Between the base and the body of a small rotary unit sits a bearing that must not climb out of its seat. The same joint must be centred. One part is to do both.

Heights are from the base's top face.
- Base: bore 24 H7, with the bearing's upper face 2 mm down. Only the outer ring may be touched; its face begins at a diameter of 20.2 mm.
- Body: a recess in its underside, 37 mm in diameter and 2.5 deep, on the same axis. Above it the body is open to a diameter of 35 mm, which leaves a ledge 1 mm wide. The body must rest on the base, not on this part.
- A turning hub, 20 mm in diameter, reaches down through the middle to 1 mm below the base's top.
- Screws outside this part clamp the joint, and a dowel elsewhere sets its angle.
- 300 a year.

Concentric diameters are what centre the body, so I turn the spigot and the rim in one chucking from 6061-T6 bar, part the ring off and face it. The load is light, because the joint's own screws clamp base and body.

The spigot is 23.98 mm in diameter and 1.9 deep. It stops 0.1 mm above the bearing, which holds the ring in without squeezing it. The rim is 36.97 mm in diameter and 2.4 thick, so the body still lands on the base with 0.1 mm to spare.

A 21.2 mm bore leaves 0.6 mm all round the turning hub, and keeps the spigot's face over the bearing's outer ring. Chamfers lead both diameters in. The cover needs no fastening, as the body traps it: inside the rim's 0.5 mm chamfer, the ledge still overlaps the flat top by 0.5 mm all round.

The model, in build123d:

```python
"""Pinion cover. Holds the pinion's upper bearing down and centres the body on the base."""

from build123d import *

LEAD_IN = 0.3
PINION_BEARING = (12, 24, 6)  # 6901
COVER_D, COVER_T, COVER_BORE, COVER_SPIGOT = 37, 2.4, 21.2, 1.9


def half_section(points, plane=Plane.XZ):
    """The sketch of a turned piece from its (radius, height) corners."""
    with BuildSketch(plane) as sketch:
        with BuildLine():
            Polyline(*points, close=True)
        make_face()
    return sketch.sketch


def cover_profile():
    spigot, rim = PINION_BEARING[1] / 2 - 0.01, COVER_D / 2 - 0.015
    return [(spigot - LEAD_IN, -COVER_SPIGOT), (spigot, LEAD_IN - COVER_SPIGOT), (spigot, 0), (rim, 0), (rim, COVER_T - 0.5), (rim - 0.5, COVER_T)]


with BuildPart() as cover:
    revolve(half_section([(COVER_BORE / 2, -COVER_SPIGOT), *cover_profile(), (COVER_BORE / 2, COVER_T)]), Axis.Z)

result = cover.part
```
